Hold a welding torch on a robot's collision sensor, parallel to the last axis and 78 mm above it. Distances are from the sensor's front face, and up from that axis. The sensor has M6 threads at −8 and −24 mm on the centre line. It has dowel holes of 4 mm at +14 mm on the centre line and at −27 mm, 9 mm to the left, looking forward. The torch has a 22 mm sleeve, gripped from 45 to 67 mm forward; a separate cap closes over it with two M5 screws, 38 mm apart. A 4 mm dowel at 67 mm forward, 67 mm up and 11 mm to the right stops the torch from turning. The cable runs back from the sleeve at the same diameter. The worst load is 60 N, 150 mm forward. Yearly number: 100.

The wire's aim depends on this part, so I mill it from one block of 6061-T6, light at the end of the arm.

A 14 mm thick foot lies on the sensor. From it a slanting neck rises to the jaw and stays below the cable. The neck is 28 mm wide and about 18 mm deep at its thinnest. There 60 N on a 100 mm lever gives 6,000/1,460 = 4 MPa, so strength is ample. For the aim, I take 65 mm of this section, bent all along by 60 × 150 = 9,000 N·mm. It turns by 9,000 × 65/(69,000 × 13,600) = 0.0006 rad, and the point of load sinks by less than 0.1 mm, so the neck is stiff enough too.

The jaw widens to 52 mm for the M5 threads, which are 14 mm deep. Its half-round seat of 22 mm ends 0.5 mm below the torch's axis, so the cap pulls down on the sleeve before the two parts meet.

Three dowel holes are bored 0.02 mm tight, two in the foot and one in the jaw's front. The pins stay in the holder, and it returns to the same place after a crash or a change.

The model, in CadQuery:

```python
"""Torch holder. X runs forward along the last axis, Y to the left and Z up; the sensor's front face is at x = 150."""

import cadquery as cq

PRESSED = -0.02
CLEAR = {3: 3.4, 4: 4.5, 5: 5.5, 6: 6.6, 8: 9, 10: 11, 12: 13.5, 16: 18, 20: 22}

WRIST = 112
SENSOR_L, HOLDER_SCREWS, HOLDER_FOOT = 38, [(0, -8), (0, -24)], 14
TORCH_OFFSET = 78
JAW = (195, 217)
JAW_W = 52
JAW_SCREW = 19
HOLDER_DOWELS, TORCH_DOWEL = [(0, 14), (9, -27)], (-11, -11)

JAW_SCREWS = [(sum(JAW) / 2, -JAW_SCREW), (sum(JAW) / 2, JAW_SCREW)]
HOLDER_X, HOLDER_W, JAW_FOOT = WRIST + SENSOR_L, 28, 60
HOLDER = [
    (HOLDER_X, -32),
    (HOLDER_X + HOLDER_FOOT, -32),
    (HOLDER_X + HOLDER_FOOT, 4),
    (JAW[1], 52),
    (JAW[1], TORCH_OFFSET - 0.5),
    (JAW[0], TORCH_OFFSET - 0.5),
    (JAW[0], 56),
    (HOLDER_X, 22),
]

back = cq.Workplane("YZ", origin=(HOLDER_X, 0, 0))
foot = cq.Workplane("YZ", origin=(HOLDER_X + HOLDER_FOOT, 0, 0))
front = cq.Workplane("YZ", origin=(JAW[1], 0, TORCH_OFFSET))
top = cq.Workplane("XY", origin=(0, 0, TORCH_OFFSET - 0.5))

holder = (
    cq.Workplane("XZ")
    .polyline(HOLDER)
    .close()
    .extrude(JAW_W / 2, both=True)
    .edges(cq.selectors.NearestToPointSelector((HOLDER_X + HOLDER_FOOT, 0, 4)))
    .fillet(10)
    .edges(cq.selectors.NearestToPointSelector((JAW[0], 0, 56)))
    .fillet(10)
)

# narrow below the jaw
for side in (1, -1):
    holder = holder.cut(
        cq.Workplane("XY", origin=(0, 0, -40))
        .moveTo(HOLDER_X, side * HOLDER_W / 2)
        .lineTo(JAW[1], side * HOLDER_W / 2)
        .lineTo(JAW[1], side * JAW_W)
        .lineTo(HOLDER_X, side * JAW_W)
        .close()
        .extrude(JAW_FOOT + 40)
    )

result = (
    holder
    # torch
    .copyWorkplane(front)
    .circle(22 / 2)
    .cutBlind(-(JAW[1] - JAW[0]))
    # jaw screws
    .copyWorkplane(top)
    .pushPoints(JAW_SCREWS)
    .circle(5 / 2)
    .cutBlind(-14)
    # screws to the sensor
    .copyWorkplane(foot)
    .pushPoints(HOLDER_SCREWS)
    .circle(CLEAR[6] / 2)
    .cutBlind(-HOLDER_FOOT)
    # dowels
    .copyWorkplane(back)
    .pushPoints(HOLDER_DOWELS)
    .circle((4 + PRESSED) / 2)
    .cutBlind(9)
    .copyWorkplane(front)
    .pushPoints([TORCH_DOWEL])
    .circle((4 + PRESSED) / 2)
    .cutBlind(-9)
)
```
